The control electrics of a spraying machine, 9 kg with leads, must be wired on the bench and then fitted as one unit behind a rear hatch. The posts are 740 mm apart. Four M5 supports lie 352 mm either side of the middle, 21.5 mm in front of the hatch, with 282 mm between the lower and upper faces. Moving machinery leaves 158 mm of depth in front of the hatch. The unit carries six servo drives (40 × 188 mm, 120 mm deep, two M4 screws 176 mm apart), a 380 mm top-hat rail (two M4 screws 364 mm apart), a mains filter and a terminal block (each with two M4 screws 90 mm apart), and a 100 × 70 mm circuit board on four pressed-in M3 standoffs at 92 × 62 mm. As it carries 230 V, the plate needs a pressed-in M4 earth stud. Leads leave downward near both ends. Sixty are built a year.

The supports are near the hatch while the drives need 120 mm of depth, so the mounting face must stand well forward of the screws. A channel does both. It is 730 × 280 mm in 4 mm aluminium 5052, laser cut and folded, with flanges that bring the depth to 148 mm.

The flanges reach back to the M5 screws and stiffen the plate. The lower flange rests on its supports, and shim washers fill the 2 mm between the upper flange and its own. The lower one also holds the leads clear of the machinery, and a notch 84 mm wide and 70 mm deep near each end lets them down.

At 4 mm the plate takes M4 threads directly, so units are screwed on from the hatch side. The drives stand at 50 mm pitch beside the top-hat rail, with filter, terminals and board below the rail.

The model, in CadQuery:

```python
"""Backplate.

The origin is the middle of the mounting face. Seen from the hatch, x runs to the right, y upward and z toward the viewer.
BACKPLATE_Y and the second figure of SHELF_SCREW are measured from the machine's middle, where the hatch's inner face is at 398.5.
"""

import cadquery as cq

BOTH = (-1, 1)
CLEAR = {3: 3.4, 4: 4.5, 5: 5.5, 6: 6.6, 8: 9, 16: 17.5}
STANDOFF_HOLE = 4.2
STUD_HOLE = 4
WIDTH = 820
TUBE = 40
BAY_W = WIDTH - 2 * TUBE
BACKPLATE = (730, 280)
BACKPLATE_T = 4
BACKPLATE_FLANGE = 144
BACKPLATE_Y = 250
SHELF_SCREW = (BAY_W / 2 - 18, 377)
NOTCH_X, NOTCH_DEEP = (250, 334), 70  # the leads lie on the lower flange, clear of the moving machinery, and leave it by a notch near each end
DRIVE_PITCH = 176
DRIVES_AT = [(-320 + 50 * k, 30) for k in range(6)]
DIN_AT = (160, 55)
DIN_SCREW = 182
BOARD_PITCH = (92, 62)
BOARD_AT = (50, -75)
FILTER_AT, TERMINALS_AT, FOOTED_PITCH = (300, -75), (180, -75), 90
BACKPLATE_EARTH = (114, -100)

DRIVE_SCREWS = [(x, y + s * DRIVE_PITCH / 2) for x, y in DRIVES_AT for s in BOTH]
DIN_SCREWS = [(DIN_AT[0] + s * DIN_SCREW, DIN_AT[1]) for s in BOTH]
FOOTED_SCREWS = [(x + s * FOOTED_PITCH / 2, y) for x, y in (FILTER_AT, TERMINALS_AT) for s in BOTH]

w, h = BACKPLATE
front = cq.Workplane("XY")
lower_flange = cq.Workplane("XZ", origin=(0, -h / 2, 0))

# Bent sheet: the bends have the sheet's thickness as their inner radius
inside = (
    cq.Workplane("XY")
    .box(w, h - 2 * BACKPLATE_T, BACKPLATE_FLANGE, centered=(True, True, False))
    .edges("|X and <Z")
    .fillet(BACKPLATE_T)
)
back = (
    cq.Workplane("XY", origin=(0, 0, -BACKPLATE_T))
    .box(w, h, BACKPLATE_FLANGE + BACKPLATE_T, centered=(True, True, False))
    .edges("|X and <Z")
    .fillet(2 * BACKPLATE_T)
    .cut(inside)
)

back = (
    back.copyWorkplane(front)
    .pushPoints(DRIVE_SCREWS + DIN_SCREWS + FOOTED_SCREWS)
    .hole(4, BACKPLATE_T)
    .copyWorkplane(front)
    .pushPoints([BACKPLATE_EARTH])
    .hole(STUD_HOLE, BACKPLATE_T)
    .copyWorkplane(front)
    .center(*BOARD_AT)
    .rarray(*BOARD_PITCH, 2, 2)
    .hole(STANDOFF_HOLE, BACKPLATE_T)
    .copyWorkplane(lower_flange)
    .pushPoints([(s * SHELF_SCREW[0], SHELF_SCREW[1] - BACKPLATE_Y) for s in BOTH])
    .hole(CLEAR[5], h)
)

notches = (
    cq.Workplane("XZ", origin=(0, -h / 2, 0))
    .pushPoints([(s * sum(NOTCH_X) / 2, BACKPLATE_FLANGE) for s in BOTH])
    .rect(NOTCH_X[1] - NOTCH_X[0], 2 * NOTCH_DEEP)
    .extrude(-BACKPLATE_T)
    .edges("|Y")
    .fillet(10)
)

result = back.cut(notches)
```
